The front panel of a household voltage stabiliser has one push button, which pages the display. The button sits on a small switch on the circuit board behind the panel.

All heights are from the board's face, on the switch's axis.

- Switch: a round stem of 3.5 diameter, its top at 7. The switch body ends at 3.5.
- Stroke 0.25, at 1.6 N. The switch itself pushes the button back.
- Panel: inner face at 6, outer face at 8, with a round hole that is 10.8 across at the inner face and widens slightly outwards. Behind it, ribs leave 13.8 across free.
- The button must not rub in the hole, fall out through it or hang loose on the stem. A finger should still feel it when it is pressed.
- It is fitted by hand, without glue or tools.
- Indoor use at up to 40 °C, in a mains appliance, so the material must be flame-retardant.
- 3,000 pieces a year.

A finger's push has to reach a 3.5 mm stem through a hole three times as wide. The button is injection-moulded in flame-retardant ABS, which gives the small gripping ribs at no extra work.

- **Grip:** the socket's bore is 3.7, so it slides over the stem. Six ribs inside it leave only 3.3 and are crushed by 0.1 a side. That holds without glue and forgives small errors of size.
- **Height:** the socket is 2.5 deep and rests on the stem's top. The face then stands at 8.5, which is 0.5 proud of the panel, and still 0.25 when pressed.
- **Flange:** 13 across behind a 10.8 hole, so the button can't come out. At rest it stays 0.5 off the panel, and the switch alone sets the stroke.
- **Body:** 10 across, which leaves 0.4 all round. It tapers by 1.5 degrees to leave the mould.
- **Hollow:** a ring-shaped pocket round the socket keeps the walls between 0.9 and 1.5 mm, so the face doesn't sink as it cools.

The gate is on the flange's rim, hidden behind the panel.

The part in FreeCAD (millimetres):

```python
"""Button. z = 0 is its underside, 4.5 above the board's face when fitted; z points out of the panel."""

import math

import FreeCAD as App
import Part
from FreeCAD import Vector

DRAFT = 1.5
ROOT_R = 0.5  # inside corners of the mouldings
BUTTON_D, BUTTON_FLANGE_D, BUTTON_H, BUTTON_WALL, BUTTON_R = 10, 13, 4, 1, 0.5
BUTTON_SOCKET, BUTTON_BORE = 2.5, 3.7  # seated on the switch's stem, the flange stays 0.5 off the bezel
CRUSH_RIBS, CRUSH_RIB_R, BUTTON_GRIP = 6, 0.5, 0.2  # the grip is their interference on the stem
SWITCH_STEM = 3.5


def arc(start, middle, end):
    return Part.Arc(start, middle, end).toShape()


def mirrored(point):
    return Vector(point.x, -point.y, point.z)


flange = Part.makeCylinder(BUTTON_FLANGE_D / 2, BUTTON_WALL)  # keeps it captive behind the bezel
top_r = BUTTON_D / 2 - BUTTON_H * math.tan(math.radians(DRAFT))
cap = Part.makeCone(BUTTON_D / 2, top_r, BUTTON_H)
cap = cap.makeFillet(BUTTON_R, [e for e in cap.Edges if e.CenterOfMass.z > BUTTON_H - 0.01])
button = flange.fuse(cap).removeSplitter()

# hollow, with a socket that grips the switch's stem
hollow = Part.makeCylinder(BUTTON_D / 2 - BUTTON_WALL, BUTTON_SOCKET).cut(
    Part.makeCylinder(SWITCH_STEM / 2 + BUTTON_WALL, BUTTON_SOCKET)
)
hollow = hollow.makeFillet(ROOT_R, [e for e in hollow.Edges if e.CenterOfMass.z > BUTTON_SOCKET - 0.01])
button = button.cut(hollow)

# one crush rib on +x, with its rounded corners and the stretch of bore up to the next rib
bore_r = BUTTON_BORE / 2
rib_x = (SWITCH_STEM - BUTTON_GRIP) / 2 + CRUSH_RIB_R
corner_x = (rib_x**2 + (bore_r - ROOT_R) ** 2 - (CRUSH_RIB_R + ROOT_R) ** 2) / (2 * rib_x)
corner_y = math.sqrt((bore_r - ROOT_R) ** 2 - corner_x**2)
corner = Vector(corner_x, corner_y, 0)
to_rib = (Vector(rib_x, 0, 0) - corner).normalize()
to_bore = Vector(corner_x, corner_y, 0).normalize()
on_rib = corner + to_rib * ROOT_R
on_bore = corner + to_bore * ROOT_R
on_corner = corner + (to_rib + to_bore).normalize() * ROOT_R

pitch = 360 / CRUSH_RIBS
half_turn = App.Rotation(Vector(0, 0, 1), pitch / 2)
full_turn = App.Rotation(Vector(0, 0, 1), pitch)
rib = [
    arc(mirrored(on_bore), mirrored(on_corner), mirrored(on_rib)),
    arc(mirrored(on_rib), Vector(rib_x - CRUSH_RIB_R, 0, 0), on_rib),
    arc(on_rib, on_corner, on_bore),
    arc(on_bore, half_turn.multVec(Vector(bore_r, 0, 0)), full_turn.multVec(mirrored(on_bore))),
]
edges = [e.rotated(Vector(0, 0, 0), Vector(0, 0, 1), i * pitch) for i in range(CRUSH_RIBS) for e in rib]
bore = Part.Face(Part.Wire(edges)).extrude(Vector(0, 0, BUTTON_SOCKET))
button = button.cut(bore)

result = button
Part.show(result)
```
